A hand vibrator of about 1 kg parks on the side of a treatment bed that tilts by up to 35°, and this part, fixed to the vibrator's plastic case, is what drops into the holder. The holder is a 15 mm plate with an upright slot 8.5 mm wide, closed 20 mm below the axis of an M8 hand knob that clamps the two together. The case's flat side is 17 mm from that axis, and its wall has two 4.5 mm holes 11 mm above and below it, with screws entered from inside. Nurses lift the vibrator in and out with one hand, and 120 a year are built.

A single stud in a slot would let the vibrator swing as the bed tilts. The lug therefore meets the slot at two points: the knob's stud in an M8 thread, and a pressed 8 mm pin 16 mm below it, which also rests on the slot's end.

It is cut by laser from 12 mm aluminium 6061 as a 50 mm round with one side cut flat, 17 mm from the middle, where it lies against the case. The round edge has no corner to catch a hand, and 5 mm of metal remains below the pin.

The case's screws enter the flat. Plate of 12 mm leaves 4 mm on each side of their M4 threads, which are 10 mm deep and blind, so that they stop short of the pin. The pin's hole is reamed to 7.98 mm for the press fit.

CAD program (FreeCAD, mm):

```python
"""Dock lug, drawn lying flat: the origin is on the knob's axis, in the face that meets the holder; y points up on the level bed, and the case lies toward -x."""

import FreeCAD as App
import Part
from FreeCAD import Vector

HAND_AT = (528, -505, 835)
HAND_Y = 42
DOCK_Y = -446
DOCK_T = 12
DOCK_PIN_D = 8
DOCK_PIN_DROP = 16
THREAD_PITCH = {3: 0.5, 4: 0.7, 5: 0.8, 6: 1, 8: 1.25, 10: 1.5, 16: 2}
X = Vector(1, 0, 0)
Z = Vector(0, 0, 1)


def tapped(m, start, way, depth, blind=False):
    return "tap", Vector(*start), way, m, depth, blind


def reamed(d, start, way, depth):
    return "ream", Vector(*start), way, d, depth, False


def core_of(bore):
    """The drill under a hole, and how deep its full diameter goes."""
    kind, at, way, d, depth, blind = bore
    if kind != "tap":
        return d, depth
    pitch = THREAD_PITCH[d]
    return round(d - pitch + 0.01, 1), depth + 3 * pitch * blind


def drill(shape, bores):
    """Cuts a piece's holes, with their drill points, from the given shape."""
    for bore in bores:
        kind, at, way, d, full_depth, blind = bore
        core, depth = core_of(bore)
        shape = shape.cut(Part.makeCylinder(d / 2, full_depth, at, way))
        if blind:
            shape = shape.cut(Part.makeCylinder(core / 2, depth, at, way))
            shape = shape.cut(Part.makeCone(core / 2, 0, 0.3 * core, at + way * depth, way))
    return shape


DOCK_FLAT = DOCK_Y - HAND_AT[1] - HAND_Y
DOCK_SCREW_ZS = (-11, 11)
DOCK_LUG = [tapped(8, (0, 0, DOCK_T), -Z, DOCK_T), reamed(DOCK_PIN_D - 0.02, (0, -DOCK_PIN_DROP, DOCK_T), -Z, DOCK_T),
            *(tapped(4, (-DOCK_FLAT, z, DOCK_T / 2), X, 10, True) for z in DOCK_SCREW_ZS)]

dock = Part.makeCylinder(25, DOCK_T)
dock = dock.cut(Part.makeBox(25, 60, DOCK_T + 2, Vector(-DOCK_FLAT - 25, -30, -1)))
dock = drill(dock, DOCK_LUG)

result = dock.removeSplitter()
Part.show(result)
```
